- Front cover of an upright slide that lifts a glue needle; drips and dust stay outside.
- Datum: slide centreline x = 0, mid-height y = 0, back of the slide's body z = 0.
- It goes in between two end caps, 280 apart. They are screwed to a sawn body, so that distance scatters by a few tenths of a millimetre.
- Each cap offers a lug, 8 mm long, with its face at z = 65 and M3 threads at x = ±15, y = ±135.7. The screws have button heads, 1.65 high.
- A carriage runs round the cover: floor at z = 63.5, side faces at x = ±40, front plate at z = 74.
- A hand may lean on it with 100 N. It should not touch the carriage.
- Quantity: 300 a year.

A constant section with four holes suits an extrusion in 6063-T6, drilled in a jig.

I saw it to 279.4 mm, which leaves 0.3 mm at each end for the scatter of both saw cuts. The 3.4 mm screw holes take up the same error.

The section fills the tunnel with room to run: 77 wide, 1.5 mm from each side face, and 6 high, 3 mm behind the front plate. That plate passes over the lower screws: their button heads leave 1.35 mm, but cap heads, 3 high, would touch it. The edges are chamfered. The skin is 2 mm thick. Under each row of screws a land, 10 wide and 4 deep, runs the whole length. It seats on the lugs, so the screws don't dent the skin, and it gives much of the stiffness.

With about 690 mm⁴ over 271 mm between screws, 100 N bends the cover 0.9 mm. The gap to the carriage's floor is 1.5, so the slide keeps running.

The model, in CadQuery:

```python
"""Z cover."""

import cadquery as cq

CLEAR = {3: 3.4, 4: 4.5, 5: 5.5, 6: 6.6, 8: 9.0}
COVER_HALF, COVER_FLAT, COVER_Z, COVER_BACK, COVER_SCREW = 38.5, 28, 71, 65, 15
COVER_LAND = 10
Z_HALF = 140
Z_COVER_SCREW = 135.7
Z_COVER_PLAY = 0.3  # at each end: the sawn cover goes in between the caps of the sawn body


def both_sides(half):
    """The corners of an outline that is symmetric about x = 0."""
    return [*half, *((-x, z) for x, z in reversed(half))]


half_length = Z_HALF - Z_COVER_PLAY
screw_y = Z_COVER_SCREW

skin, outer, inner = COVER_Z - 2, COVER_SCREW + COVER_LAND / 2, COVER_SCREW - COVER_LAND / 2
half = [(COVER_FLAT, COVER_Z), (COVER_HALF, COVER_Z - 4), (COVER_HALF, COVER_BACK), (COVER_HALF - 2.5, COVER_BACK), (COVER_HALF - 2.5, COVER_BACK + 0.8),
        (COVER_FLAT - 0.4, skin), (outer, skin), (outer, COVER_BACK), (inner, COVER_BACK), (inner, skin)]

cover = cq.Workplane("XZ").polyline(both_sides(half)).close().extrude(half_length, both=True)
cover = cover.edges("|Y").filter(lambda e: abs(e.Center().z - (COVER_Z - 4)) < 0.01).fillet(1)
cover = (
    cover.faces(">Z")
    .workplane(origin=(0, 0, COVER_Z))
    .rarray(2 * COVER_SCREW, 2 * screw_y, 2, 2)
    .hole(CLEAR[3])
)

result = cover
```
